Two of these step a tiny solar motor down inside a closed toy gearbox; the same piece serves both places. Distances in mm from its left face.
- Driven by an 8-tooth pinion, 8.0 away, that covers at least 0 to 1.5.
- Drives a 32-tooth wheel, 8.0 away on the other side, from 1.9 to 3.1.
- Gear data: module 0.4, 20 degrees; pinions shifted +0.4, wheels -0.4. Each stage reduces 4 to 1.
- Bearing play can open the centres to 8.1.
- Shaft: a steel pin 1.0 across and 8 long, which turns with the gear and runs in the case.
- Case: 7.0 radius round the gear; a thrust face at 3.55. Nothing touches the left face, which has 0.6 free in the middle, 2.4 across, and 0.28 farther out.
- Up to 2,000 rpm; 0.38 mN·m at most on the output side.
- 400,000 a year.

The worst tooth load is 0.38 mN·m / 1.6 mm = 0.24 N, so strength is no issue; friction and quiet running are. At such light loads acetal runs well enough against itself with a trace of grease, and it moulds these small teeth directly.

A 32-tooth wheel 1.2 mm wide and an 8-tooth pinion 2.2 mm long are one piece, 3.4 mm in all. The pinion covers its mate with room for end play at both sides.

The wheel's teeth are long, with an addendum of 1.2 modules, so that they stay in mesh when the centres open to 8.1 mm. Their tips reach a radius of 6.72 mm, inside the case's 7.0.

The bore is 0.97 mm for a press fit on the pin, with a flared mouth at the pinion's end, where the pin enters. About 0.6 mm of acetal remains between the bore and the pinion's tooth roots.

Three pinpoint gates sit close round the bore on the left face, within a circle of 2.4 mm, where their scars rub on nothing.

CAD program (build123d, mm):

```python
"""Compound gear."""

import math
from build123d import *

LEAD_IN = 0.3
PLAY = 0.15  # of running and sliding fits
MODULE, PINION_TEETH, WHEEL_TEETH = 0.4, 8, 32
SHIFT, BACKLASH = 0.4, 0.1
PINION_TOOTH, WHEEL_TOOTH = (0.85, 1.6), (1.2, 1.05)  # addendum and dedendum in modules; long wheel teeth keep a contact ratio of 1.2 with all play taken up
WHEEL_FACE = 1.2
PINION_FACE = 2.2
PIN_D, PIN_L = 1, 8  # ISO 2338
GEAR_BORE = PIN_D - 0.03
UP = (Align.CENTER, Align.CENTER, Align.MIN)
DOWN = (Align.CENTER, Align.CENTER, Align.MAX)


def gear_outline(teeth, shift, addendum, dedendum, start):
    """Involute teeth of 20 degrees, the first centred on the angle start."""
    pressure, pitch = math.radians(20), MODULE * teeth / 2
    base, root, tip = pitch * math.cos(pressure), pitch + MODULE * (shift - dedendum), pitch + MODULE * (shift + addendum)
    half = (MODULE * (math.pi / 2 + 2 * shift * math.tan(pressure)) - BACKLASH / 2) / (2 * pitch) + math.tan(pressure) - pressure

    def point(radius, centre, side):
        roll = math.acos(min(base / radius, 1))
        angle = centre + side * (half - math.tan(roll) + roll)
        return radius * math.cos(angle), radius * math.sin(angle)

    foot = max(base, root)
    with BuildSketch() as outline:
        with BuildLine():
            for k in range(teeth):
                centre, step = math.radians(start) + k * 2 * math.pi / teeth, 2 * math.pi / teeth
                for side in (-1, 1):
                    ThreePointArc(*[point(r, centre, side) for r in (foot, (foot + tip) / 2, tip)])
                    if root < foot:
                        Line(point(root, centre, side), point(foot, centre, side))
                Line(point(tip, centre, -1), point(tip, centre, 1))
                Line(point(root, centre, 1), point(root, centre + step, -1))
        make_face()
    return outline.sketch


def pinion_outline():
    return gear_outline(PINION_TEETH, SHIFT, *PINION_TOOTH, 0)


def wheel_outline():
    return gear_outline(WHEEL_TEETH, -SHIFT, *WHEEL_TOOTH, 180 / WHEEL_TEETH)


with BuildPart() as part:
    extrude(wheel_outline(), amount=WHEEL_FACE, dir=(0, 0, 1))
    extrude(pinion_outline(), amount=WHEEL_FACE + PINION_FACE, dir=(0, 0, 1))
    Cylinder(GEAR_BORE / 2, PIN_L, align=UP, mode=Mode.SUBTRACT)
    with Locations((0, 0, WHEEL_FACE + PINION_FACE)):
        Cone(GEAR_BORE / 2, GEAR_BORE / 2 + PLAY, LEAD_IN, align=DOWN, mode=Mode.SUBTRACT)

result = part.part
```
